A control cabinet has a clean console in front and a column with cables and a motor behind. This part divides them and carries the terminals. Zero is the middle of its lower edge, seen from the console; x to the right, z up, in mm.

- The space is 546 wide and 1,118 high, between walls that it is joined to and sealed against.
- The column's cover has M5 threads behind it at x ±258, z 50, 560 and 1,070. They are screwed from the console.
- A cable entry frame needs an opening of 170 × 46 centred at (-60, 86), and M5 fixings at the corners of a 186 × 46 rectangle about the same centre.
- A terminal rail needs M4 at x -190 and 150, z 940; a wiring duct needs M4 at x -170 and 130, z 863.
- The rear can't be reached once the column is on.
- Terminals and cables weigh under 5 kg. 100 a year.

Since nobody can reach behind it later, every fixing has to work from the console side. The wall is a flat rectangle of 2 mm DC01, 546 × 1,118, laser-cut and welded in along its edges.

Six Ø5.5 clearance holes let the M5 screws through to the column's cover. The other fixings need threads of their own, and 2 mm of sheet holds only two and a half turns of M5. I drill for self-clinching nuts instead: four of Ø6.4 round the cable entry and four of Ø5.4 for rail and duct. They are pressed in before the wall is welded.

The entry's opening has corners of radius 3. I leave the sheet unfolded: the walls hold its long edges, and 5 kg of terminals doesn't call for ribs.

The model, in CadQuery:

```python
"""Partition.

Shuts the console off from the column, and carries the terminals.
Drawn flat, its rear face on z = 0; y is the brief's z plus 180, so the lower edge lies at y = 180."""

import cadquery as cq

CLEAR = {3: 3.4, 4: 4.5, 5: 5.5, 6: 6.6, 8: 9, 10: 11, 12: 13.5, 16: 17.5, 20: 22}
CLINCH = {4: 5.4, 5: 6.4, 6: 8.7}  # holes for self-clinching nuts
DECK_Z = 180
CAB_X = 275
CAB_TOP = 1300
SHEET = 2
COVER_SCREWS = [(x, z) for x in (-258, 258) for z in (230, 740, 1250)]
STRIP_X, STRIP_DUCT_Z, TERMINAL_Z = -20, 1043, 1120
ENTRY_AT = (-60, 266)
ENTRY_CUT = (170, 46)
ENTRY_SCREWS = (186, 46)
DUCT_SCREWS = 300
LONG_RAIL = 370


def corners(w, h, about=(0, 0)):
    return [(about[0] + i * w / 2, about[1] + j * h / 2) for i in (-1, 1) for j in (-1, 1)]


STRIP_RAIL_SPOTS = [(STRIP_X + s * (LONG_RAIL / 2 - 15), TERMINAL_Z) for s in (-1, 1)]
STRIP_DUCT_SPOTS = [(STRIP_X + s * DUCT_SCREWS / 2, STRIP_DUCT_Z) for s in (-1, 1)]

entry = (
    cq.Workplane("XY")
    .moveTo(*ENTRY_AT)
    .rect(*ENTRY_CUT)
    .extrude(SHEET)
    .edges("|Z")
    .fillet(3)
)

wall = (
    cq.Workplane("XY")
    .moveTo(0, (CAB_TOP - SHEET + DECK_Z) / 2)
    .rect(2 * (CAB_X - SHEET), CAB_TOP - SHEET - DECK_Z)
    .extrude(SHEET)
    .cut(entry)
)
wall = wall.pushPoints(COVER_SCREWS).circle(CLEAR[5] / 2).cutThruAll()
wall = wall.pushPoints(corners(*ENTRY_SCREWS, ENTRY_AT)).circle(CLINCH[5] / 2).cutThruAll()
wall = wall.pushPoints(STRIP_RAIL_SPOTS + STRIP_DUCT_SPOTS).circle(CLINCH[4] / 2).cutThruAll()

result = wall
```
